Please design the cover for a round box that ships one wafer. Datum: top of the base's rim, in mm.

Rim: radius 52 to 54, 13 above the base's foot. Its eight evenly spaced lugs are 2.4 wide, with round noses at radius 54.9, and 4.2 deep at the wall; their undersides rise outward at 45 degrees and drop at 4 degrees anticlockwise. A spring pushes up in the middle with 2 N when the cover's underside is 1.2 up there, and lifts an unlocked cover by 2.

On top stands the next box, which must not slide: foot ring of 52.77 inner radius, 1 wide, all else at least 2 higher.

A gloved hand shuts it in one short movement and feels it close; a rough one gives 3 N·m. The stack weighs 6 N. Keep within 125 across and 5 up. Translucent, washable, no additives. 120,000 a year, without side slides.

The lugs' sloped undersides suit a twist lock, so four ledges inside the skirt turn under every other lug in 20 degrees. Their crests lie at 54.25 radius, 0.25 clear of the wall and 0.65 under the lugs. Lead-ins and 4-degree ramps reach 2.4 down, more than the 2 by which the spring holds the lid up.

Two opposite detents overlap their lugs by 0.3 and give the click. Four stop ribs catch the remaining lugs if the lid is forced.

Natural polypropylene, injection moulded, is clean and can be stripped off its core while warm. For that, the ledges are just under 1 mm deep, with 45-degree flanks, and their crests lie about 4 mm below the top, where the 0.9 mm skirt can flare by about 1.8%.

On the 1.7 mm top, a ring 1.2 high and 52.52 in radius centres the next box over the rim. The crown is no higher. The skirt has 180 grip serrations.

The part in build123d (millimetres):

```python
"""Lid. Z = 0 is the skirt's open end; the top of the base's rim, the brief's datum, lies at Z = skirt_h."""

from math import acos, degrees, radians, tan
from build123d import *

draft = 1
lean = tan(radians(draft))
play = 0.25  # radial, between lid and base and between stacked boxes
blend = 0.3  # how much deeper than the ledges the detents root in the skirt
well_r, well_h = 1.5, 0.4  # sinks the gate mark in the lid's top
base_r = 54
base_h = 13
foot_wall = 1
foot_r = base_r - base_h * lean - foot_wall
lugs = 8
lug_r = 1.2
lug_out = 0.9
lug_at = base_r + lug_out - lug_r
lug_h = 4.2  # at the wall, so that the ledges lie where the skirt can flare
flank = 45  # of lugs and ledges, so that the lid strips off its core
lid_r = 56.5
skirt_r = base_r + lug_out + play
skirt_h = 7.5
top_t = 1.7
lid_h = skirt_h + top_t
edge_r = 0.6
serrations = 180
serration_h = 0.35
ring_r = foot_r - play  # the stacking ring enters the foot of the box above
ring_w = 1.2
ring_h = 1.2
ring_draft = 10
crown_r = 50.5
crown_h = ring_h  # what is packed on the lid bears on the ring
mark_h = 0.25
panel = (40, 11, 2.5)
panel_y = 36
arrow_r = 45
arrow_sweep = 32
arrow_w = 1
head_l, head_w = 5, 4
ledges = lugs // 2
lock_turn = 20  # anticlockwise, until the lid has clicked and is tight
overrun = 3  # spare ramp before the stop ribs, which takes up 0.2 of moulding scatter
ledge_r = base_r + play
ledge_t = 0.5  # at its crest
ledge_chamfer = 30  # underneath
crest_r = 0.4
ramp = 4  # self-locking
ramp_sweep = 4
lead = 9  # reaches under the lugs while the spring still carries the lid
lead_sweep = 14
detents = 2  # opposite each other, so that skirt and rim can go oval
detent_r = 2.5
detent_grip = 0.3  # skirt and rim give so far as a lug passes, which takes about 0.4 N m
detent_z = skirt_h - 3
stop_sweep = 1.5
lug_half = degrees(acos((ledge_r**2 + lug_at**2 - lug_r**2) / (2 * ledge_r * lug_at)))


def flank_depth(r):
    """Depth below the rim, at radius r, of the flank on which lug and ledge bear."""
    return lug_h - (r - base_r) * tan(radians(flank))


def crown_band(low, high):
    """Half section of the lid's crown, between two heights at its edge."""
    with BuildSketch() as band:
        with BuildLine():
            arcs = [TangentArc((0, z + crown_h), (crown_r, z), tangent=(1, 0)) for z in (low, high)]
            for end in (0, 1):
                Line(arcs[0] @ end, arcs[1] @ end)
        make_face()
    return band.sketch


locked = -lock_turn / 2  # where a lug ends; it enters as far to the other side
back_r = skirt_r + play
root_r = lid_r - serration_h
tight_z = skirt_h - flank_depth(ledge_r)
crest = [(ledge_r, tight_z), (ledge_r, tight_z - ledge_t)]
fall, lead_fall = (radians(1) * ledge_r * tan(radians(slope)) for slope in (ramp, lead))  # in one degree
tail = overrun + lug_half
detent_at = base_r + lug_out - detent_grip + detent_r
detent_turn = degrees(acos((detent_at**2 + lug_at**2 - (detent_r + lug_r)**2) / (2 * detent_at * lug_at)))
shaft_sweep = arrow_sweep - 2 * degrees(head_l / arrow_r)
with BuildSketch(Plane.XZ) as tooth:
    Polygon(*crest, (back_r, tight_z - ledge_t - (back_r - ledge_r) * tan(radians(ledge_chamfer))),
            (back_r, skirt_h - flank_depth(back_r)), align=None)
    fillet(tooth.vertices().group_by(Axis.X)[0], crest_r)
with BuildPart() as detent:
    # Detent, right behind the locked lug
    with PolarLocations(detent_at, 1, detent_turn), Locations((0, 0, detent_z)):
        Sphere(detent_r)
    Cylinder(back_r + blend, 2 * lid_h, rotation=(0, 0, 180), mode=Mode.INTERSECT)
with BuildPart() as ledge:
    # Ramp and lead-in, each a length of helix
    place = Pos(Z=tail * fall) * Rot(Z=-tail)
    for angle, drop in ((tail + ramp_sweep, fall), (lead_sweep, lead_fall)):
        place = place * Pos(Z=-angle * drop) * Rot(Z=angle)
        path = Edge.make_helix(360 * drop, angle * drop, ledge_r, lefthand=True)
        sweep(place * tooth.sketch, place * path, is_frenet=True)
with BuildPart() as stop:
    with BuildSketch(Plane.XZ.rotated((0, 0, -tail))):
        Polygon(crest[0], (back_r, tight_z - (back_r - ledge_r)), (back_r, skirt_h), (ledge_r, skirt_h), align=None)
    revolve(axis=-Axis.Z, revolution_arc=stop_sweep)
with BuildPart() as marks:
    # Turning arrow and name panel, which follow the crown
    with BuildSketch(Plane.XZ):
        add(crown_band(lid_h - mark_h, lid_h + mark_h))
    revolve(axis=Axis.Z)
    with BuildSketch():
        with BuildLine(mode=Mode.PRIVATE):
            shaft = CenterArc((0, 0), arrow_r, -90 - shaft_sweep / 2, shaft_sweep)
        SlotArc(shaft, arrow_w)
        for way in (-1, 1):
            with PolarLocations(arrow_r, 1, -90 + way * shaft_sweep / 2):
                Polygon((-way * head_w / 2, 0), (way * head_w / 2, 0), (0, way * head_l), align=None)
        with Locations((0, panel_y)):
            RectangleRounded(*panel)
    extrude(amount=2 * lid_h, mode=Mode.INTERSECT)
arrow, name_panel = marks.solids().sort_by(Axis.Y)
with BuildPart() as lid:
    # Grip serrations
    with BuildSketch():
        Polygon(*[Vector(lid_r - k % 2 * 1.5 * serration_h, 0).rotate(Axis.Z, k * 180 / serrations)
                  for k in range(2 * serrations)], align=None)
    extrude(amount=lid_h - top_t / 2, taper=draft)
    Cylinder(back_r, 2 * lid_h, mode=Mode.SUBTRACT)
    # Crowned top, skirt and stacking ring
    with BuildSketch(Plane.XZ) as section:
        add(crown_band(skirt_h, lid_h))
        corner = (root_r - lid_h * lean, lid_h)
        Polygon((crown_r, skirt_h), (skirt_r, skirt_h), (skirt_r + skirt_h * lean, 0), (root_r, 0), corner,
                (crown_r, lid_h), align=None)
        fillet(section.vertices().sort_by_distance(corner)[0], edge_r)
        with Locations((ring_r - ring_w / 2, lid_h + ring_h / 2)):
            Trapezoid(ring_w, ring_h, 90 - ring_draft)
        nooks = [(skirt_r, skirt_h), (ring_r, lid_h), (ring_r - ring_w, lid_h)]
        fillet([section.vertices().sort_by_distance(p)[0] for p in nooks], play)
    revolve(axis=Axis.Z)
    # Locking ledges, detents and stop ribs
    with PolarLocations(0, ledges, locked):
        add(ledge.part)
    with PolarLocations(0, detents, locked):
        add(detent.part)
    with PolarLocations(0, ledges, locked + 360 / lugs):
        add(stop.part)
    # Raised arrow, sunk name panel and gate well
    add(arrow)
    add(name_panel, mode=Mode.SUBTRACT)
    with Locations((0, 0, lid_h + crown_h)):
        Cylinder(well_r, 2 * well_h, mode=Mode.SUBTRACT)

result = lid.part
```
